A belt idler in a camera slider needs a guide on one side that is fitted after its teeth are cut, because the cutter has to run out there. The other side has a fixed flange.

The belt is 6 mm wide and its back runs at 24.6 mm diameter round the wheel. The toothed part is 22.2 mm across and its grooves go down to 19.7 mm. Beyond the teeth the wheel has a plain 17 mm hub with a thin rim, which can be formed outward to hold the guide. The next wheel, with the same guide at the same level, has its axis 27 mm away.

The guide only steers the belt's edge; it carries no drive. Dry use, 0 to 40 °C. There are three in each slider, so 4,500 a year.

The job is to stop the belt from climbing off, so the ring must reach past the belt's back at 24.6 mm. It must also miss its twin 27 mm away. An outside diameter of 25 mm does both: it stands 0.2 mm over the belt and leaves 2 mm between neighbours.

The 17.1 mm bore slips over the 17 mm hub. That lets the ring cover the open ends of the grooves, which stop at 19.7 mm, and leaves the hub's rim little metal to move when it is staked over.

With only edge guiding to do, thin sheet is enough: 0.91 mm aluminium 5052, laser-cut flat, tumbled to take off the burr that would wear the belt, and anodised. It has no thread or other feature.

The part in CadQuery (millimetres):

```python
"""Idler flange."""

import cadquery as cq

FLANGE_D = 25
HUB_D = 17
RING_T = 0.91

d = FLANGE_D
bore = HUB_D + 0.1
length = RING_T

result = cq.Workplane("XY").circle(d / 2).circle(bore / 2).extrude(length)
```
